Front half of a walking toy's hip block. Datum: middle of the hip axis; sizes in mm.
- Back half: meets it on the upright plane through the axis; one 2.6 screw from behind, 14 up.
- Thighs: 14 journals on the axis swing 10 degrees each way. Thigh hubs start 16.8 from the middle.
- Cross pin: 4 diameter, 75 long, 22 ahead and 2 up. It carries the leg links, needs zero play and is laid in from behind.
- Torso: floor from 19 to 20.8 up, with an opening 26.4 wide reaching 24.1 ahead. Its front key, 12.8 wide narrowing to 10.8, dips 1.6 below.
- Inside: cranks reach 12.2 sideways and 19.2 ahead; their rods rise into the torso. Motor leads enter each side, 10 up.
- Front trim: two 2.9 pegs, at 0 and 8.5 up.
- Worst load: 260 N up on one journal, down on the other.
- 100,000 a year, indoors.

The moving parts enter from behind, so the piece is an ABS shell moulded with its opening at the hip plane. The journals lie in half bearings of 14.15 mm that the tool forms without side cores.

A 1.8 mm wall would be a narrow bearing, so the sides are thickened to 4 mm round the hips. The back half takes nearly all of a downward load: the cross pin's slots cut this half's side walls from the hip plane to 24 mm ahead, so its lower half bearings hang on the front wall alone and flex away. 260 N over the back half's 7 x 4 mm is 9.3 MPa, against about 40 MPa at which ABS yields.

The cross pin slides forward along two slots. Their sides lean 2.4 degrees so that cavity and core can shut there, and become parallel at 3.92 mm over the last 2 mm, where the pin is pressed home and sits without play. At the pin's own 4.0 mm, moulding scatter of 0.05 mm could leave as much play. The parallel part and its round end are 0.08 mm narrower, so that they grip the pin by 0.03 mm even at their widest, and by 0.13 mm at their narrowest.

A 26 mm wide collar rises through the torso's floor. Its flange stands out 2.4 mm above that floor with 0.3 mm of gap, so the torso closes round it and needs no screws here. A notch takes the torso's key. Small notches in the rear edge pass the leads.

The model, in build123d:

```python
"""Pelvis front: side = 1. The branches for the other side belong to the back half.
X is across, Y up and Z forward. The middle of the hip axis, the brief's datum, lies at Y = 154, Z = 0; heights called z in the constants are Y here."""

import math
from functools import cache
from build123d import *

WALL = 1.8
DRAFT = 1.0  # bosses, ribs and bores
SKIN_DRAFT = 2.0  # outer faces at the parting
SHUT_DRAFT = 3.0  # edges of windows, where cavity and core shut on each other
STOP_DRAFT = 2.4  # the same, where the window stops or guides a piece
PAST = 3  # a lofted half runs this far past its parting before it is trimmed
DEEP = 62  # past the outer face of any half shell
PEG_D = 3
BIG_SCREW = (2.6, 8, 4.9, 2.16, 2.1, 2.9, 5.4, 5.5)
WELL_WALL = 1.2
WELL_FLOOR = 2.0  # under the head of a screw
SPIGOT = 0.8  # a boss enters the well that faces it by this much
HIP = (7, 154)
LINK_OFFSET = (-22, 2)  # short side of each leg's parallelogram; the body's weight lies between its ends and keeps their play closed
LINK_HIP = (HIP[0] + LINK_OFFSET[0], HIP[1] + LINK_OFFSET[1])
CROSS_PIN = (4, 75)
CROSS_PIN_GRIP = 0.08  # the ends of its slots are this much narrower than the pin, more than the moulding scatter of 0.05
TRUNNION_D = 14
TRUNNION_PLAY = 0.15
LEAD_WINDOW = ((4.8, 164), 6.8, 4)  # the thigh's window for the motor leads: place, length, height; only its level, 164, is used here
WAIST_Z = 173
PELVIS_HALF = 16.5
SEAM_DRAFT = 0.6  # the two faces of the waist seam
PELVIS_ROWS = {
    1: [(142.3, 13, (12.4, 14), (7, 18), 18.5), (146, PELVIS_HALF, (15.7, 22.5), (8.5, 25.5), 26), (153, PELVIS_HALF, (15.6, 25.5), (9, 30), 30.5),
        (163, PELVIS_HALF, (15.6, 27.5), (9, 34.3), 34.8), (WAIST_Z - 0.05, 17, (16.1, 30.5), (9, 35.3), 35.9)],
    -1: [(142.3, 13, (12.5, 10), (7, 13), 13.5), (146, PELVIS_HALF, (15.9, 14), (8.5, 16), 16.4), (153, PELVIS_HALF, (15.9, 15.7), (9, 18), 18.4),
         (163, PELVIS_HALF, (15.9, 16), (9, 19), 19.5), (WAIST_Z - 0.05, 17, (16.3, 16), (9, 19.3), 19.9)]}
WAIST_SPIGOT = (13, {1: 24, -1: 11})  # half width and depths of the collar that the torso closes on
WAIST_FLANGE = (2.4, WAIST_Z + WALL + 0.3, WAIST_Z + WALL + 2)  # how far it stands out, from z, to z
HIP_BEARING_X = 12.5  # inner face of the thickened side wall
LEAD_NOTCH = (2.6, 4)  # height and depth of the motor leads' way in the rim of the front half
PELVIS_ACCENT_PEGS = [(0, HIP[1]), (0, 162.5)]
ROCKER_AT = 11.5
ROCKER_T = 4
ROCKER_PIVOT = 6
PELVIS_SCREW = (0, 168)
WAIST_KEY = [(6.8, WAIST_Z + 0.6), (5.4, WAIST_Z - 1.6)]  # the step in the waist seam


def tan(degrees):
    return math.tan(math.radians(degrees))


def flipped(points, about=0):
    """The outline's mirror image across x = about."""
    return [(2 * about - x, y) for x, y in reversed(points)]


def paired(points, about=0):
    """A symmetric outline from its right half."""
    return [*points, *flipped([p for p in points if p[0] != about], about)]


def box_outline(x0, y0, x1, y1):
    return [(x0, y0), (x1, y0), (x1, y1), (x0, y1)]


def widened(points, by):
    """The polygon with every side moved outward."""
    ring = [Vector(p) for p in points]
    way = math.copysign(1, sum(a.cross(b).Z for a, b in zip(ring, ring[1:] + ring[:1])))
    normals = [(b - a).normalized().cross(Vector(0, 0, way)) for a, b in zip(ring, ring[1:] + ring[:1])]
    return [tuple(p + (m + n) * (by / max(1 + m.dot(n), 0.25)))[:2] for p, m, n in zip(ring, normals[-1:] + normals[:-1], normals)]


def stack(levels, at=Plane.XY):
    """A ruled loft through (z, polygon) levels."""
    rings = [[at.from_local_coords((x, y, z)) for x, y in points] for z, points in levels]
    faces = [Face(Wire.make_polygon(rings[k])) for k in (0, -1)]
    for low, high in zip(rings, rings[1:]):
        for a, b, c, d in zip(low, low[1:] + low[:1], high[1:] + high[:1], high):
            twisted = abs((b - a).cross(d - a).normalized().dot(c - a)) > 1e-8
            faces.append(Face.make_surface_from_curves(Edge.make_line(a, b), Edge.make_line(d, c)) if twisted else Face(Wire.make_polygon([a, b, c, d])))
    return Solid(Shell(faces))


def prism(points, z0, z1, draft=DRAFT, true_at=None, grow=0, at=Plane.XY):
    """A polygon drawn from z0 to z1, narrowing by its draft; it has its true size at z0 or at true_at."""
    way, true_at = math.copysign(1, z1 - z0), z0 if true_at is None else true_at
    return stack([(z, widened(points, grow - (z - true_at) * way * tan(draft))) for z in (z0, z1)], at)


def turned(profile, spot=(0, 0), side=1, at=Plane.XY):
    """A revolve of (radius, z) points about the pull."""
    face = Face(Wire.make_polygon([(r, 0, side * z) for r, z in profile]))
    return at * Solid.revolve(face, 360, Axis.Z).rotate(Axis.Z, 37).translate((*spot, 0))


def post(spot, d, z0, z1, draft=DRAFT / 2, at=Plane.XY):
    """A round boss or bore of diameter d at z0 that narrows toward z1; a negative draft widens it."""
    return turned([(0, z0), (d / 2, z0), (d / 2 - abs(z1 - z0) * tan(draft), z1), (0, z1)], spot, at=at)


def bore(spot, d, mouth, floor, at=Plane.XY):
    """A cored hole of diameter d at its floor, drafted toward its mouth."""
    return post(spot, d, floor, mouth, -DRAFT / 2, at)


def along_x(y, z=0):
    """The frame of a round feature that lies in or beside the parting, along X."""
    return Plane((0, y, z), x_dir=(0, 1, 0), z_dir=(1, 0, 0))


def grown(rows, grow):
    """The rows of a surface that lies grow outside the given one."""
    out = []
    for k, (station, points) in enumerate(rows):
        (s0, before), (s1, after) = rows[max(k - 1, 0)], rows[min(k + 1, len(rows) - 1)]
        sides = [Vector(b) - Vector(a) for a, b in zip(points, points[1:])]
        normals = [Vector(-e.Y, e.X).normalized() for e in sides]
        spread = [Vector(b) - Vector(a) for a, b in zip(before, after)]
        slopes = [math.atan(n.dot(p + q) / 2 / (s1 - s0)) for n, p, q in zip(normals, spread, spread[1:])]
        shift = {0: -1, len(rows) - 1: 1}.get(k, -sum(math.sin(a) * e.length for a, e in zip(slopes, sides)) / sum(e.length for e in sides))
        moves = [n * (grow * min((1 + shift * math.sin(a)) / math.cos(a), 2)) for n, a in zip(normals, slopes)]
        inner = [(p + q) / (1 + m.dot(n)) for p, q, m, n in zip(moves, moves[1:], normals, normals[1:])]
        ends = [Vector(moves[i].dot(normals[i]) / normals[i].X, 0) for i in (0, -1)]
        out.append((station + grow * shift, [tuple(Vector(p) + m)[:2] for p, m in zip(points, [ends[0], *inner, ends[1]])]))
    return out


def eased(rows, step=5):
    """Rows at even steps, on curves that pass through the given ones and never overshoot them."""
    flat = [(s, *(v for p in points for v in p)) for s, points in rows]
    spans = [max(math.hypot(b[0] - a[0], v - u) for u, v in zip(a[1:], b[1:])) for a, b in zip(flat, flat[1:])]
    rates = [[(v - u) / h for u, v in zip(a, b)] for a, b, h in zip(flat, flat[1:], spans)]
    slopes = [rates[0], *([2 * p * q / (p + q) if p * q > 0 else 0 for p, q in zip(a, b)] for a, b in zip(rates, rates[1:])), rates[-1]]
    out, count = [], min(max(round(sum(spans) / step), 8), 32)
    for i in range(count):
        s, k = i * sum(spans) / (count - 1), 0
        while k < len(spans) - 1 and s > spans[k]:
            s, k = s - spans[k], k + 1
        t, h = s / spans[k], spans[k]
        row = [(1 + 2 * t) * (1 - t) ** 2 * a + t * (1 - t) ** 2 * h * p + t * t * (3 - 2 * t) * b + t * t * (t - 1) * h * q
               for a, b, p, q in zip(flat[k], flat[k + 1], slopes[k], slopes[k + 1])]
        out.append((row[0], list(zip(row[1::2], row[2::2]))))
    return out


def hull(rows, side, grow=0, soft=(), ruled=False, lean=(0, 0), lengthwise=False, end_draft=SKIN_DRAFT):
    """Half a sculpted body, lofted along Y (along X if lengthwise) through rows of (station, [(across, depth), ...]).
    Each row runs from parting to parting, with a crease at every point but the soft ones. lean: (station, slope) from which the parting slants."""
    rows = grown(rows, grow) if grow else rows
    rows = rows if ruled else eased(rows)
    last, wires = len(rows[0][1]) - 1, []
    creases = [i for i in range(last + 1) if i not in soft]
    mean = [sum(math.dist(p[i], p[i + 1]) for _, p in rows) / len(rows) for i in range(last)]
    for station, points in rows:
        tilt = tan(end_draft) * (2 * (station - rows[0][0]) / (rows[-1][0] - rows[0][0]) - 1)

        def spot(across, depth):
            s = station - depth * tilt
            return Vector(*((s, across) if lengthwise else (across, s)), side * depth + lean[1] * max(s - lean[0], 0))

        beyond = [(p[0] + (p[0] - q[0]) * PAST / max(q[1], 1), -PAST) for p, q in (points[:2], points[:-3:-1])]
        edges = []
        for i, j in zip(creases, creases[1:]):
            span, lengths = list(points[i:j + 1]), mean[i:j]
            if j - i == 1:
                edges.append(Edge.make_line(spot(*(beyond[0] if i == 0 else span[0])), spot(*(beyond[1] if j == last else span[1]))))
                continue
            if i == 0:
                beyond[0] = (span[0][0] - PAST * tan(SKIN_DRAFT) / 2, -PAST)
                span, lengths = [beyond[0], *span], [PAST, *lengths]
            if j == last:
                beyond[1] = (span[-1][0] + PAST * tan(SKIN_DRAFT) / 2, -PAST)
                span, lengths = [*span, beyond[1]], [*lengths, PAST]
            edges.append(Edge.make_spline([spot(*p) for p in span], parameters=[sum(lengths[:n]) for n in range(len(span))]))
        wires.append(Wire([*edges, Edge.make_line(spot(*beyond[1]), spot(*beyond[0]))]))
    return Solid.make_loft(wires, ruled=ruled)


def centred(table):
    """Rows of a symmetric body from lines of (station, half width, (across, depth), ..., depth in the middle)."""
    return [(s, [(-half, 0), *((-a, b) for a, b in points), (0, middle), *reversed(points), (half, 0)]) for s, half, *points, middle in table]


def slab(side, level=0):
    """All that lies beyond the parting, seen from the half on that side."""
    return prism(box_outline(-400, -400, 400, 400), level, level - side * 90, 0)


def united(*solids):
    return solids[0].fuse(*solids[1:]) if len(solids) > 1 else solids[0]


def boss(spot, side, size=BIG_SCREW, level=0, spigot=SPIGOT):
    """A screw boss that rises from the wall on that side to level, and into the well that faces it."""
    return post(spot, size[6], level - side * spigot, side * DEEP, -DRAFT / 2)


def pilot(spot, side, size=BIG_SCREW, level=0, depth=None, spigot=SPIGOT):
    """The cored hole that the screw forms its thread in."""
    depth = depth or size[1]
    return turned([(0, -spigot - 0.1), (size[4] / 2 + 0.35, -spigot - 0.1), (size[4] / 2, -spigot + 0.3), (size[4] / 2 - depth * tan(DRAFT / 2), depth), (0, depth)],
                  spot, side, Plane.XY.offset(level))


def well_tube(spot, side, size=BIG_SCREW, level=0, part=1, draft=DRAFT / 2):
    """The tube round a screw's well; with part 0.5, its middle."""
    return post(spot, size[7] + 2 * WELL_WALL * part, level + side * (1 - part) * (SPIGOT + WELL_FLOOR + 0.8), side * DEEP, -draft)


def well(spot, side, size=BIG_SCREW, level=0):
    """The well that a screw's head sinks into, its clearance hole, and the socket for the boss."""
    floor, socket = SPIGOT + WELL_FLOOR, size[6] / 2 + 0.08
    return turned([(0, -0.5), (socket, -0.5), (socket, SPIGOT), (size[5] / 2, SPIGOT), (size[5] / 2, floor), (size[7] / 2, floor),
                   (size[7] / 2 + DEEP * tan(DRAFT / 2), DEEP), (0, DEEP)], spot, side, Plane.XY.offset(level))


@cache
def pelvis_skin(side, grow=0):
    return hull(centred(PELVIS_ROWS[side]), side, grow, soft=(3,), end_draft=SEAM_DRAFT)


@cache
def pelvis_body(side, grow=0):
    """The collar is open at the top, and its inside leans like the edge of a window."""
    half, depths = WAIST_SPIGOT
    collar = prism(box_outline(-half, WAIST_Z - 7, half, WAIST_FLANGE[2] - 0.3 - 3 * grow), -side * PAST, side * (depths[side] + grow), SHUT_DRAFT if grow else DRAFT / 2, 0, grow)
    return united(pelvis_skin(side, grow), collar)


def pelvis_openings(side):
    """Half bearings of the hips; in front, the slots whose ends grip the cross pin, and the notches for the motor leads."""
    reach, ahead, r = PELVIS_HALF + 2, -LINK_OFFSET[0], (CROSS_PIN[0] - CROSS_PIN_GRIP) / 2
    shapes = [post((0, 0), TRUNNION_D + TRUNNION_PLAY, s * (HIP_BEARING_X - 1), s * reach, 0, along_x(HIP[1])) for s in (1, -1)]
    if side > 0:
        way = paired([(LINK_HIP[1] + r + (ahead - 1) * tan(STOP_DRAFT), -1), (LINK_HIP[1] + r, ahead - 2), (LINK_HIP[1] + r, ahead)], LINK_HIP[1])
        shapes.append(united(prism(way, -reach, reach, 0, at=Plane.YZ), post((0, 0), 2 * r, -reach, reach, 0, along_x(LINK_HIP[1], ahead))))
        z, (height, depth) = LEAD_WINDOW[0][1], LEAD_NOTCH
        shapes += [prism(box_outline(s * (HIP_BEARING_X - 1), z - height / 2, s * reach, z + height / 2), -1, depth, SHUT_DRAFT, depth) for s in (1, -1)]
    return shapes


side = 1

(half, depths), (out, z0, z1), far = WAIST_SPIGOT, WAIST_FLANGE, side * DEEP
inside = [*(prism(box_outline(s * HIP_BEARING_X, 140, s * 20, 167), 0, far, -DRAFT / 2) for s in (1, -1)), (boss if side > 0 else well_tube)(PELVIS_SCREW, side)]
if side > 0:
    inside.append(prism(paired(WAIST_KEY), depths[1] - WALL, far, -DRAFT / 2, grow=1.6))
else:
    tip, root, r = ROCKER_AT - ROCKER_T / 2 - 0.8, ROCKER_AT + ROCKER_T / 2, ROCKER_PIVOT / 2
    inside.append(turned([(0, tip), (r - 0.5, tip), (r, tip + 0.8), (r + 0.04, root), (r + 1, root), (r + 1.3, 30), (0, 30)], (0, HIP[1]), -1))  # the rocker's pivot
with BuildPart() as shell:
    add(pelvis_body(side))
    add(prism(box_outline(-half - out, z0, half + out, z1), -side * PAST, side * (depths[side] + out), DRAFT / 2, side * depths[side] / 2))
    add(united(pelvis_body(side, -WALL), slab(side)).cut(*inside), mode=Mode.SUBTRACT)
    add(pelvis_openings(side), mode=Mode.SUBTRACT)
    if side > 0:
        add([pilot(PELVIS_SCREW, 1, depth=18), *(post(p, PEG_D, 26, 40, 0) for p in PELVIS_ACCENT_PEGS), prism(paired(WAIST_KEY), depths[1] + 0.05, 40, -SEAM_DRAFT, grow=0.2)], mode=Mode.SUBTRACT)
    else:
        add([well(PELVIS_SCREW, -1), bore((0, HIP[1]), 2.4, 0, -16.4)], mode=Mode.SUBTRACT)

result = shell.part
```
